Each of a motor's twelve stator teeth needs an end piece that insulates it, guides its coil and carries the coil's connections. Heights are from the iron's end face, radii from the motor axis.
- Tooth: 6.6 mm wide from radius 25.3 to 35; inside that its shoe flares at 50° from the tooth's centreline to 10.4 mm. A 1.6 mm hole at radius 36.3 can locate the part.
- Coil: 0.56 mm wire, built up 3 mm at the shoe and 5.5 mm at the yoke.
- Slot paper stands 3 mm past the iron and must lie flat on the part.
- Two 1 mm pins, 8 long, with star-swaged feet, at 36.55 along the tooth and 5.5 to each side, with room for three wraps of wire.
- A 1.6 mm circuit board lies at height 10; its 2.3 mm hole at 36.75 should find the part before the pins enter.
- Rotor bore 46.5 mm, housing bore 80 mm, teeth every 30°.
- 140 °C, soldering nearby.
- 144,000 a year.

Heat, soldering and thin walls point to PPS-GF40, injection moulded with 1° of draft on the tall walls, which are the cheek and the outer wall. The sides of the saddle and the post and the pin holes are straight, and at most 4 mm deep.

A saddle 4 mm high with 1 mm corner radii carries the wire round the tooth's end, so no turn bends over a steel edge. It is as wide as the tooth, and the inner cheek follows the shoe's slope, so the slot paper passes from iron to plastic without a step. The cheek is 7.5 mm high and the outer wall 10 mm at its middle, each about 0.5 mm above the coil beside it. The saddle is hollowed from below to 1.8 mm walls against sinks.

The outer wall is 18 mm wide, just inside the 30° pitch. Both its sides step down 2 mm, which gives the wraps room under the board. Each pin presses 3.5 mm into its step, where its swaged foot gives the grip: the hole is only 0.01 mm under the pin, which moulding alone cannot hold. The 7 mm post between them supports the board, and its tapered stud, 3.2 mm high, stands 0.7 mm above the pin tips, so it leads. A 2 mm peg below enters the iron.

CAD program (CadQuery, mm):

```python
"""Terminal cap."""

from math import radians, tan
import cadquery as cq

MID_DRAFT = 3
TOOTH_W, YOKE_X, NECK_X = 6.6, 35, 25.3
SHOE_SLOPE = 50
PEG_X, PEG_D, PEG_L = 36.3, 1.6, 2
SADDLE_H, SADDLE_R, SADDLE_WALL = 4, 1, 1.8
TERMINAL_CAP_R = 38.5
CAP_W = 18
CAP_H = 10
CAP_DRAFT = 1
CHEEK_R, CHEEK_W, CHEEK_H = 23.4, 9, 7.5
WRAP_H = 2
TERMINAL_X = 36.55
TERMINAL_Y = 5.5
TERMINAL_D = 1
TERMINAL_DEPTH = 3.5
TERMINAL_GRIP = 0.01
TERMINALS = [(TERMINAL_X, -TERMINAL_Y), (TERMINAL_X, TERMINAL_Y)]
POST_W, STUD_X, STUD_D, STUD_TIP_D, STUD_H = 7, 36.75, 2, 1.2, 3.2


def lean(depth, angle):
    """How far a wall of that draft moves over its depth."""
    return abs(depth) * tan(radians(angle))


def cone(bottom_r, top_r, height, origin=(0, 0, 0)):
    """An upright cone that stands on its origin."""
    return cq.Workplane(obj=cq.Solid.makeCone(bottom_r, top_r, height, cq.Vector(*origin), cq.Vector(0, 0, 1)))


def cap_body(outer_r, height):
    """A saddle between two cheeks carries the wire round the end of the tooth. All three are flush with the iron, so that the slot paper lies flat on them."""
    tip_x, saddle_x = NECK_X - (CHEEK_W - TOOTH_W) / 2 / tan(radians(SHOE_SLOPE)), NECK_X - 1
    shoe = [(0, CHEEK_W / 2), (tip_x, CHEEK_W / 2), (NECK_X, TOOTH_W / 2)]
    cap = (
        cq.Workplane("XY")
        .center(YOKE_X + CAP_W / 2, 0)
        .rect(CAP_W, CAP_W)
        .extrude(height, taper=CAP_DRAFT)
        .intersect(cone(outer_r, outer_r - lean(height, CAP_DRAFT), height))
    )
    cheeks = (
        cq.Workplane("XY")
        .polyline([*[(x, -y) for x, y in shoe], *shoe[::-1]])
        .close()
        .extrude(CHEEK_H, taper=CAP_DRAFT)
    )
    saddle = (
        cq.Workplane("XY", origin=(saddle_x, 0, 0))
        .box(YOKE_X + 1 - saddle_x, TOOTH_W, SADDLE_H, centered=(False, True, False))
        .edges("|X and >Z")
        .fillet(SADDLE_R)
    )
    pocket = (
        cq.Workplane("XY", origin=((NECK_X + YOKE_X) / 2, 0, 0))
        .placeSketch(cq.Sketch().rect(YOKE_X - NECK_X - 1, TOOTH_W - 2 * SADDLE_WALL).vertices().fillet(0.8))
        .extrude(SADDLE_H - SADDLE_WALL, taper=MID_DRAFT)
    )
    return (
        cap.union(cheeks)
        .cut(cone(CHEEK_R, CHEEK_R + lean(CHEEK_H, CAP_DRAFT), CHEEK_H))
        .union(saddle)
        .cut(pocket)
        .union(cone(PEG_D / 2 - 0.13, PEG_D / 2 - 0.06, PEG_L, (PEG_X, 0, -PEG_L)))
    )


def make_terminal_cap():
    """Two steps hold the terminals, with room for the wire's wraps; the board lies on the post between them, and its stud leads the board on."""
    step = cq.Workplane("XY", origin=(0, 0, CAP_H - WRAP_H))
    wraps = (
        step.pushPoints([(TERMINAL_X, (POST_W + CAP_W) / 2), (TERMINAL_X, -(POST_W + CAP_W) / 2)])
        .rect(CAP_W / 2, CAP_W)
        .extrude(WRAP_H)
    )
    terminals = (
        cq.Workplane("XY", origin=(0, 0, CAP_H - WRAP_H))
        .pushPoints(TERMINALS)
        .circle((TERMINAL_D - TERMINAL_GRIP) / 2)
        .extrude(-TERMINAL_DEPTH)
    )
    return (
        cap_body(TERMINAL_CAP_R, CAP_H)
        .cut(wraps)
        .cut(terminals)
        .union(cone(STUD_D / 2, STUD_TIP_D / 2, STUD_H, (STUD_X, 0, CAP_H)))
    )


result = make_terminal_cap()
```
